In one build, a toy robot of up to 40 g hangs under a stretched 1.2 mm string and moves along it hand over hand. This is its left arm. Sizes in mm from the axle; "out" is from the middle plane, where the string runs.
- Driven by a 4.0 crank pin circling 5 from the axle, from the crank's face 15.8 out to a cap at 22.0.
- Guided by a fixed 4.0 pin 15.5 above the axle, from a thrust face 15.0 out to a cap at 20.1.
- The head is 31 wide and reaches 46 above the axle when tipped, or 51 with the face on its front. The face can plug into sockets at the front of the body instead. The arm passes outside it and hooks over the string above it.
- Motor leads loop up behind the body; keep clear of them.
- At times it carries the full weight.
- 100,000 a year, plus as many right arms, which must be told apart.

The distance between the two pins changes from 10.5 to 20.5 mm in each turn, so the arm has a round eye for the crank pin and a slot for the fixed one. The slot runs from 9.8 to 22.1 mm above the eye, and the pin never reaches its ends. Raised rims lengthen both bearings.

From there a band 1.5 mm thick steps out to 20 mm, passes the head, then bends in over the string and slopes down to about 8 mm beyond the middle, so it cannot slide off sideways. Above the knee it leans forward, away from the leads.

The arm clears the head with the face on it. With the head tipped fully back, the face's top corners reach 51 above the axle, which is up to 57 above the eye near the bottom of the crank's turn. An inward bend that starts 49 above the eye would cut over 2 mm into them each turn, so it starts at 55. At 57 the band's inner side is then still 17.4 out and the face's edge 15.5, which leaves about 2 mm. The face may also plug into the front of the body, where the arm's inner side, 16.0 out, passes it by 0.5. The right arm's designer is asked for the same start of the bend, 55 above the eye, as that arm passes the face's other corner, and for the same height, 73 mm above the eye, as both arms hang on one string.

The weight, 0.39 N, acts up to 20 mm inside the band. That is 8 N mm, below 3 MPa at the weakest section, and a rib outside stiffens it further.

It is injection moulded in ABS. The bent-over tip needs one slide in the mould, which costs less than making the hook in two pieces. A sunk triangle marks it as left.

CAD program (build123d, mm):

```python
"""Left hook. X to the rear, Y up from the crank pin, Z out from the middle plane."""

from functools import cache
from math import copysign, radians, tan
from build123d import *

LEFT, RIGHT = 1, -1  # the way out from the middle plane
WALL = 1.5
LEAD = 0.3
DRAFT = 0.6
PLAY, FLOAT = 0.25, 0.2  # round a running pin, and along it
PIN_D = 4.0
MARK_H, TRIANGLE_R, DOT_R = 0.3, 1.3, 1.0
CASE_PIN_TIP = 20.1
DISC_FACE = 15.8
LIMB_RIB = 1.2
EYE_D = 6.2
PIN_TIP = 22.0
SPINE_W = 1.2
HOOK_W, HOOK_KNEE, HOOK_H, HOOK_TIP, HOOK_SLOT = 11.6, 28.0, 73.5, (-18.2, -11.0), (9.8, 22.1)  # it leans away from the leads
HOOK_Z = DISC_FACE + FLOAT + WALL / 2
HOOK_LINE = [(-4.0, HOOK_Z), (25.5, HOOK_Z), (31.0, 20.0), (55.0, 20.0), (61.0, 15.0), (68.0, 4.5), (72.3, 0.0), (66.8, -7.5)]  # up, across; it bends in over the tipped face's corners
HOOK_APEX, HOOK_BEND_R, HOOK_SPINE_END, HOOK_MARK_AT = 6, 3.0, (-12.5, 68.0), (-2.5, 37.0)


def turned(*outline):
    """The solid that an outline of (radius, z) sweeps about Z."""
    with BuildPart() as body:
        with BuildSketch(Plane.XZ):
            Polygon(*outline, align=None)
        revolve(axis=Axis.Z)
    return body.part


def flank(d, start, end, draft, land):
    """(radius, z) along a pin or hole: parallel over the land that grips, then drafted."""
    way, length = copysign(1, end - start), abs(end - start)
    land = min(land, length)
    bend = [(d / 2, start + way * land)] if 0 < land < length else []
    return way, [(d / 2, start), *bend, (d / 2 - (length - land) * tan(radians(draft)), end)]


def pin(d, root, tip, draft=DRAFT, lead=LEAD, land=0.0):
    """A post along Z, d across at its root, with a lead-in at its tip."""
    way, (*side, (r, _)) = flank(d, root, tip, draft, land)
    end = [(r, tip - way * lead), (r - lead, tip)] if lead else [(r, tip)]
    return turned((0, root), *side, *end, (0, tip))


def bore(d, mouth, floor, draft=0.0, lead=LEAD, land=0.0):
    """A cored hole along Z, d across at its mouth, with a lead-in there."""
    way, (first, *side) = flank(d, mouth, floor, draft, land)
    start = [(d / 2 + lead, mouth), (d / 2, mouth + way * lead)] if lead else [first]
    return turned((0, mouth), *start, *side, (0, floor))


def side_mark(side, z, height):
    """A triangle on all that belongs on the left, a dot on the right."""
    with BuildPart() as mark:
        with BuildSketch(Plane.XY.offset(z)):
            if side == LEFT:
                RegularPolygon(TRIANGLE_R, 3, rotation=90)
            else:
                Circle(DOT_R)
        extrude(amount=height)
    return mark.part


def handed(body, side, mark_at, inner_face):
    with BuildPart() as piece:
        add(body)
        if side == RIGHT:
            mirror(about=Plane.XY, mode=Mode.REPLACE)
        with Locations(mark_at):
            add(side_mark(side, side * inner_face, side * MARK_H), mode=Mode.SUBTRACT)
    return piece.part


def hook_band(line, thickness):
    """The arm as seen from the front, run out along X."""
    with BuildPart() as band:
        with BuildSketch(Plane.YZ):
            with BuildLine():
                FilletPolyline(*line[:HOOK_APEX + 1], radius=HOOK_BEND_R)
                if line[HOOK_APEX + 1:]:
                    Polyline(*line[HOOK_APEX:])
                offset(amount=thickness / 2)
            make_face()
        extrude(amount=HOOK_H / 2, both=True)
    return band.part


@cache
def hook_body():
    """The eye, on the crank pin, is the origin; the slot rides on the fixed pin and the bent tip on the string.
    The arm stays outside the head and the face on it until it is above them at every tilt."""
    edge, slot_at, slot_l = HOOK_W / 2, (0, sum(HOOK_SLOT) / 2), HOOK_SLOT[1] - HOOK_SLOT[0]
    low = edge - EYE_D / 2 - FLOAT
    with BuildPart() as spine:
        with BuildSketch():
            with BuildLine():
                Polyline((0, 0), (0, HOOK_KNEE), HOOK_SPINE_END)
                offset(amount=SPINE_W / 2)
            make_face()
        extrude(amount=HOOK_H / 2, dir=(0, 0, 1))
        add(hook_band([(y, z + LIMB_RIB) for y, z in HOOK_LINE[:HOOK_APEX]], WALL), mode=Mode.INTERSECT)
    with BuildPart() as hook:
        with BuildSketch():
            with BuildLine():
                Polyline((edge, low), (edge, HOOK_KNEE), (HOOK_TIP[1], HOOK_H), (HOOK_TIP[0], HOOK_H), (-edge, HOOK_KNEE), (-edge, low))
                ThreePointArc((-edge, low), (0, low - edge), (edge, low))
            make_face()
        extrude(amount=HOOK_H / 2, both=True)
        add(hook_band(HOOK_LINE, WALL), mode=Mode.INTERSECT)
        add(spine.part)
        add(pin(EYE_D, HOOK_Z, PIN_TIP - FLOAT, lead=0))
        with BuildSketch(Plane.XY.offset(HOOK_Z)):
            with Locations(slot_at):
                SlotCenterToCenter(slot_l, EYE_D, rotation=90)
        extrude(amount=CASE_PIN_TIP - FLOAT - HOOK_Z)
        with BuildSketch():
            with Locations(slot_at):
                SlotCenterToCenter(slot_l, PIN_D + PLAY, rotation=90)
        extrude(amount=PIN_TIP, mode=Mode.SUBTRACT)
        add(bore(PIN_D + PLAY, HOOK_Z - WALL / 2, PIN_TIP, DRAFT), mode=Mode.SUBTRACT)
    return hook.part


HOOK_MARK = (HOOK_MARK_AT, HOOK_LINE[2][1] - WALL / 2)

result = handed(hook_body(), LEFT, *HOOK_MARK)
```
